- Lower part of the trough behind a lit ring on a robot's front. It holds the LED strip and joins the ring's diffuser to the panel inside it.
- Datum: floor level, body's centre; front at y=-238, bowed R900, corners R88, 380 wide.
- Diffuser and panel are both 3 mm thick and follow that surface.
- Diffuser's outer edge: 324 wide, bottom at z 194, lower corners R104.
- Panel's edge: 288 wide, bottom at z 231, lower corners R94.
- LED strip: 10 wide, 2 thick, 7.5 W per metre, running all round, 5 mm inside the diffuser's outer edge.
- Its 4 mm lead enters at the side at z 490. The trough's upper part begins at z 494.
- Free depth: 20 mm behind the outer surface.
- The light should look even.
- 40 a year.

The trough must follow a bowed front and rounded corners while its width changes from 18 mm of visible band at the sides to 37 mm at the bottom. Sintering gives that shape without a tool, and natural white PA12 scatters the light, so it stays unpainted.

The outer wall is 3 mm wide and bears on the diffuser's rim. The inner one is 7 mm: 6 mm lie behind the panel and 1 mm behind the diffuser, so one glued land ties the two together. A gap of 0.1 mm is left for adhesive.

The floor is 2 mm thick and its inside lies 17 mm under the outer surface. Its back lies at 19 mm, within the free 20 mm. With the strip on it, about 12 mm remain between the LEDs and the diffuser for the light to spread.

The bottom sets that depth. The trough is 32.5 mm wide inside there, and its far side lies 26 mm from the strip's middle. With a floor 6 mm shallower, only about 1% of the direct light over the strip would arrive there: (6 / 26.7)³. The depth alone brings that to 7%: (12 / 28.6)³. So a second row of strip is asked of the strip's designer, 8 mm inside the first along the bottom. Round the corners the band narrows, and from halfway the second row must close up to the first; it ends where the two touch, at about z 280. It takes about 0.33 m of strip, which draws 2.5 W.

The bottom's edges then get over half of the brightest direct light there. The rows' middles lie 18 mm apart, and the far side 8 mm from the second. If one row alone gives 1 right over itself, both give 0.58 + 0.07 = 0.65 at the far side and 1 + 0.17 = 1.17 over a row, so the far side gets 56% of the brightest. A first piece should be lit behind the diffuser to judge the corners and the sides too.

The trough's upper part must be as deep, or the strip and its light would step where the two parts meet. That is asked of its designer. Its top would then run into the screen's pedestal behind it, so the pedestal's designer is asked to raise its lower front edge from z 784 to z 792.

The floor's rim is rounded R1. The piece ends at z 486, which leaves an 8 mm gap below the upper part for the lead.

CAD program (build123d, mm):

```python
"""Lower light channel."""

import math
from functools import cache
from build123d import *

WALL = 3
PLAN = (190, -238, 238, 88, 78)  # half width, front, rear, front and rear corner radius
BOWS = (900, 1800, 1200)  # radii of the front, the sides and the rear
HALF, FRONT, REAR = PLAN[:3]
HIGH_SEAM = 630
TOP_Z = 900
SHOULDER_FALL, SHOULDER_CORNERS = ((102, 3.2), (198, 2.4), (78, 4.4)), (0.25, 40)
DRAFT = 1.5
RING = (324, 194, 790, 104, 116)  # width, bottom, top, lower and upper corner radius
PANEL = (288, 231, 771, 94, 100)
CHANNEL_DEPTH, CHANNEL_SPLIT, CHANNEL_R = 16, 490, 1  # deep enough for two rows of strip to light the wide bottom
ADD, CUT, KEEP = Mode.ADD, Mode.SUBTRACT, Mode.INTERSECT


def across(axis, at=0):
    """The sketch plane square to an axis; its coordinates are the other two, in the order x, y, z."""
    return {"x": Plane.YZ.offset(at), "y": Plane.XZ.offset(-at), "z": Plane.XY.offset(at)}[axis]


def push(sketch, axis, length, mode=ADD):
    extrude(sketch, length, dir=[int(axis == k) for k in "xyz"], mode=mode)


def oblong(axis, size, a, b, grow=0, mode=ADD):
    """A prism, even about x = 0; size is its width, its two ends and their corner radii."""
    w, low, high, *radii = size
    with BuildSketch(across(axis, a)) as s:
        with Locations((0, (low + high) / 2)):
            Rectangle(w + 2 * grow, high - low + 2 * grow)
        for end in (0, -1):
            fillet(s.vertices().group_by(Axis.Y)[end], radii[end] + grow)
    push(s.sketch, axis, b - a, mode)


def corners(half, low, high, r_low, r_high, bows, widest=0):
    """For the two corners on +x of a bowed outline: centre, radius, and the normals where it meets the end and the side."""
    side = Vector(half - bows[1], widest)
    for centre, bow, r, way in ((Vector(0, low + bows[0]), bows[0], r_low, -1), (Vector(0, high - bows[2]), bows[2], r_high, 1)):
        span, u = (centre - side).length, (centre - side).normalized()
        run = ((bows[1] - r) ** 2 - (bow - r) ** 2 + span ** 2) / (2 * span)
        corner = side + u * run + Vector(-u.Y, u.X) * way * math.sqrt((bows[1] - r) ** 2 - run ** 2)
        yield corner, r, (corner - centre).normalized(), (corner - side).normalized()


def bowed(half, low, high, r_low, r_high, bows, widest=0):
    """An outline of four bowed sides and four round corners, all tangent."""
    a, b = ([c + n * r for n in (end, (end + side).normalized(), side)] for c, r, end, side in corners(half, low, high, r_low, r_high, bows, widest))
    centre = Vector(half - bows[1], widest)
    right = [*a, centre + ((a[2] + b[2]) / 2 - centre).normalized() * bows[1], *b[::-1]]
    loop = [Vector(-b[0].X, b[0].Y), *[Vector(-p.X, p.Y) for p in right[-2::-1]], Vector(0, low), *right, Vector(0, high)]
    return Wire([Edge.make_three_point_arc(*(loop + loop)[k:k + 3]) for k in range(0, 16, 2)])


def dome(z0, z1, falls, tighten, swell, inset=0, steps=14):
    """Sections of the body's outline curling in from z0 to a flat end at z1.
    Its corners tighten by that share of the side's fall, and the front ones swell on the way."""
    height, way, lean, sections = abs(z1 - z0), math.copysign(1, z1 - z0), math.tan(math.radians(DRAFT)), []
    last = math.sin(math.radians(88))
    for k in range(steps + 1):
        h = math.sin(math.radians(88) * k / steps)
        fall = [lean * height * h / last + a * (1 - math.sqrt(1 - h ** n)) for a, n in falls]
        slope = [math.atan(lean + a * n * h ** (n - 1) * last / (2 * height * math.sqrt(1 - h ** n))) for a, n in falls]
        sink = 0 if k == 0 else 1 if k == steps else math.sin(sum(slope) / 3)
        side, front, rear = (f + inset * (1 - math.sin(s) * sink) / math.cos(s) for f, s in zip(fall, slope))
        less = tighten * fall[0] + side - fall[0]
        outline = bowed(HALF - side, FRONT + front, REAR - rear, PLAN[3] - less + swell * math.sin(math.pi * h * h), PLAN[4] - less, [b - less for b in BOWS])
        sections.append(Pos(0, 0, z0 + way * (height * h / last - inset * sink)) * outline)
    return sections


@cache
def front_body(inset, low=RING[1] - 14):
    """Column and shoulder as one surface, over the height of the light ring or from lower down."""
    upper = dome(HIGH_SEAM, TOP_Z, SHOULDER_FALL, *SHOULDER_CORNERS, inset)[:9]
    return Solid.make_loft([Pos(0, 0, -drop) * upper[0] for drop in range(HIGH_SEAM - low, 0, -30)] + upper)


def front_layer(top, bottom, outer, inner=None):
    """The front between two depths under the skin and between two outlines, each an oblong and its growth."""
    with BuildPart() as p:
        oblong("y", outer[0], FRONT - 1, -100, outer[1])
        if inner:
            oblong("y", inner[0], FRONT - 1, -100, inner[1], CUT)
        add(front_body(top), mode=KEEP)
        add(front_body(bottom), mode=CUT)
    return p.part


@cache
def light_channel():
    """A trough behind the diffuser, bonded to it and to the panel's edge"""
    with BuildPart() as p:
        add(front_layer(WALL + 0.1, WALL + CHANNEL_DEPTH, (RING, -0.5), (PANEL, -6)))
        floor = p.faces().filter_by(GeomType.BSPLINE).filter_by(lambda f: f.normal_at().Y > 0).edges()
        fillet([e for e in floor if floor.count(e) == 1], CHANNEL_R)  # the floor's rim, which meets the walls at a slant round the body's corners
        add(front_layer(0, WALL + CHANNEL_DEPTH - 2, (RING, -3.5), (PANEL, 1)), mode=CUT)
    return p.part


with BuildPart() as p:
    add(light_channel())
    split(bisect_by=across("z", CHANNEL_SPLIT - 4), keep=Keep.BOTTOM)

result = p.part
```
